A camera turret needs a hollow vertical shaft that carries it, seals it and lets its wires through. Heights are from the underside of the lower bearing. Two bearings of 20 mm bore, 7 wide, start at 0 and 10; the shaft must slide into them by hand. A 25 mm lip seal covers 22.2 to 29.2, in a housing 41 mm across that ends there. The turret's seat is at 33, in a recess 46 mm wide and 4 deep, with an 18.2 mm centring hole, four M3 inserts at 17.5 mm radius and an O-ring of 22 mm bore. A gear of 18 mm bore sits from -20 to -6.5, with an M4 set screw at -10.5. A slip ring 12.5 mm across fills the bore from -20 to 6. The camera can be knocked with 50 N at 109.5. It works in sewage and turns at 15 rpm; 100 are wanted yearly.

Sewage and a running seal call for stainless steel. At 15 rpm the lip hardly wears its track, so 316, which resists corrosion well but can't be hardened by heat, is enough with the track ground. The shaft is turned from both ends.

From below it steps up all the way: 18 mm for the gear, 20 for the bearings, a 22.5 mm shoulder, then a 4 mm long cone to the 25 mm track. So it goes in from above with the turret already on, and the cone opens the seal's lip. A circlip under the lower bearing holds it.

The 45 mm flange lies in the turret's recess and roofs the seal. Its four screws are countersunk, as only 0.8 mm is left to the housing below a head.

The bore is 13.5 mm at the gear and 16 mm above it, to save weight. At the upper bearing, 50 N x 96 mm / 464 mm³ gives 10 MPa. A flat takes the set screw.

The part in build123d (millimetres):

```python
"""Pan spindle. The underside of the lower bearing, from which the brief's heights count, lies at z = 125.5."""

import math
from build123d import *

YOKE_Z = 154.5
M3_CLEAR = 3.4
M3_SINK = 6.72
SHAFT_SLIDE = 0.014
PAN_BEARING = (20, 32, 7, 23.8)
PAN_SEAL = (25, 35, 7)
UPPER_BEARING_Z, LOWER_BEARING_Z = 135.5, 125.5
SPINDLE_FLANGE_D, SPINDLE_FLANGE_T, SPINDLE_SCREW_R, SPINDLE_PILOT_D, SPINDLE_PILOT_L, SPINDLE_BORE = 45, 3, 17.5, 18, 3, 13.5
SPINDLE_HOLLOW_D, SPINDLE_HOLLOW_Z = 16, 121  # above the gear's seat its bore is wider
SPINDLE_SINK = 4
SPINDLE_SHOULDER_D = 22.5
SPINDLE_CONE_L = 4
SPINDLE_END_D, SPINDLE_STEP_Z, SPINDLE_END_Z, SPINDLE_FLAT, SPINDLE_FLAT_L = 18, 119, 106, 8.2, 6
SPINDLE_CLIP = dict(groove=19, t=1.2, lug=4, back=2.6, hole=2, wide=4, gap=3.6)  # DIN 471, 20 x 1.2
FLANGE_Z = YOKE_Z + SPINDLE_SINK
SET_SCREW_Z = 115
CUT = Mode.SUBTRACT


def polar(r, angle):
    return r * math.cos(math.radians(angle)), r * math.sin(math.radians(angle))


def half_section(points):
    """The face that a turned piece is revolved from: (radius, z)."""
    with BuildSketch(Plane.XZ) as section:
        with BuildLine():
            Polyline(*points, close=True)
        make_face()
    return section.sketch


DOWNWARD = Rot(180, 0, 0)
SPINDLE_SCREWS = [polar(SPINDLE_SCREW_R, 45 + 90 * k) for k in range(4)]


def spindle_line():
    """It slides into its bearings by hand, with the turret on it."""
    end, seat, track, rim, pilot = SPINDLE_END_D / 2 - 0.015, (PAN_BEARING[0] - SHAFT_SLIDE) / 2, PAN_SEAL[0] / 2, SPINDLE_FLANGE_D / 2, SPINDLE_PILOT_D / 2
    groove, clip, shoulder, under, top = SPINDLE_CLIP["groove"] / 2, LOWER_BEARING_Z - SPINDLE_CLIP["t"] - 0.1, UPPER_BEARING_Z + PAN_BEARING[2], FLANGE_Z - SPINDLE_FLANGE_T, FLANGE_Z + SPINDLE_PILOT_L
    return [(end - 0.5, SPINDLE_END_Z), (end, SPINDLE_END_Z + 0.5), (end, SPINDLE_STEP_Z), (seat - 0.4, SPINDLE_STEP_Z), (seat, SPINDLE_STEP_Z + 1), (seat, clip), (groove, clip), (groove, LOWER_BEARING_Z),
            (seat, LOWER_BEARING_Z), (seat, shoulder), (SPINDLE_SHOULDER_D / 2, shoulder), (track, shoulder + SPINDLE_CONE_L), (track, under), (rim - 0.4, under), (rim, under + 0.4), (rim, FLANGE_Z - 0.4),
            (rim - 0.4, FLANGE_Z), (pilot, FLANGE_Z), (pilot, top - 0.4), (pilot - 0.4, top)]


line, bore, hollow = spindle_line(), SPINDLE_BORE / 2, SPINDLE_HOLLOW_D / 2
top = line[-1][1]
with BuildPart() as spindle:
    revolve(half_section([*line, (hollow + 0.3, top), (hollow, top - 0.3), (hollow, SPINDLE_HOLLOW_Z), (bore, SPINDLE_HOLLOW_Z), (bore, SPINDLE_END_Z + 0.6), (bore + 0.6, SPINDLE_END_Z)]))
    with Locations((-SPINDLE_FLAT, 0, SET_SCREW_Z)):
        Box(4, SPINDLE_END_D, SPINDLE_FLAT_L, align=(Align.MAX, Align.CENTER, Align.CENTER), mode=CUT)  # flat for the gear's set screw
    with Locations(*[Pos(x, y, FLANGE_Z - SPINDLE_FLANGE_T) * DOWNWARD for x, y in SPINDLE_SCREWS]):
        CounterSinkHole(M3_CLEAR / 2, M3_SINK / 2, SPINDLE_FLANGE_T, 90)

result = spindle.part
```
